This piece joins a gearmotor to the end of a worm housing under a rover.

- Datum: the worm's axis, where it meets the housing's end face.
- Housing: end face 50 mm wide, reaching 23 mm above the axis to the rover's belly and 25 mm below. Four M4 threads, 9.5 deep, at ±19.5 across and ±18 up. An opening of 36 mm in the middle; the worm ends 1 mm inside it.
- Gearmotor: 42 mm across, 830 g, 128 mm long. Pilot 22 mm across and 2 high; four M4 threads, 9 deep, on a 35 mm circle at 45 degrees. Shaft 12 mm, 22 long from the mounting face, keyed into the worm's 20 mm deep bore.
- Torque: 5.7 N m at peak.
- Grease inside, dust outside.
- One a year.

Two sets of four screws have to share a 50 mm wide face. The motor's screws go in from the housing side, so their heads must not stand out. I countersink them there. The housing's screws go in from outside, past the motor: at 26.5 mm from the axis, their 7 mm heads clear the 42 mm gearbox by 2 mm.

The plate is 6 mm thick. A countersink takes 2.2 mm of that and leaves 3.8 mm under the head. The shaft still reaches 22 - 6 - 1 = 15 mm into the worm. A thicker plate would take away key length.

A 22 mm hole centres the motor's pilot and closes the grease room round it. At 45 mm high the plate stays 0.5 mm below the belly. The peak torque puts 5.7 / 0.0265 / 4 = 54 N on each housing screw, which is little.

It is a flat piece with one accurate bore: milled from 6061, countersunk in a jig, anodised.

CAD program (CadQuery, mm):

```python
"""Worm motor plate. z is the worm's axis and points into the housing: the motor sits on z = 0, and the housing's end face lies at z = 6. y is upright."""

from math import cos, radians, sin
import cadquery as cq

BELLY = 24
CLEAR = {3: 3.4, 4: 4.5, 5: 5.5, 6: 6.6}
SUNK_HEAD = {3: 6.72, 4: 8.96, 5: 11.2, 6: 13.44}


def ring_of(circle, count, start=0):
    """Points spaced evenly on a bolt circle."""
    return [(circle / 2 * cos(a), circle / 2 * sin(a)) for a in (radians(start + 360 * k / count) for k in range(count))]


def grid(xs, ys):
    return [(x, y) for x in xs for y in ys]


DRIVE_PILOT = 22
DRIVE_SCREWS = ring_of(35, 4, 45)
PIVOT_Z = 56
WORM_MODULE = 2.5
WORM_D = 35
WORM_TEETH = 30
WORM_WHEEL_D = WORM_TEETH * WORM_MODULE
WORM_CENTRES = (WORM_WHEEL_D + WORM_D) / 2  # the worm lies below its wheel, in the grease
HOUSING_W = 50
HOUSING_TOP = BELLY - PIVOT_Z + WORM_CENTRES
HOUSING_SCREWS = grid((-19.5, 19.5), (-18, 18))
WORM_PLATE_T = 6


def worm_plate():
    return (
        cq.Workplane("XY")
        .rect(HOUSING_W, 2 * HOUSING_TOP - 1)
        .extrude(WORM_PLATE_T)
        .edges("|Z")
        .fillet(3)
        .faces(">Z")
        .workplane(origin=(0, 0, 0))
        .pushPoints(HOUSING_SCREWS)
        .hole(CLEAR[4])
    )


plate = (
    worm_plate()
    .faces(">Z")
    .workplane(origin=(0, 0, 0))
    .hole(DRIVE_PILOT)
    .faces(">Z")
    .workplane(origin=(0, 0, 0))
    .pushPoints(DRIVE_SCREWS)
    .cskHole(CLEAR[4], SUNK_HEAD[4], 90)
)

result = plate
```
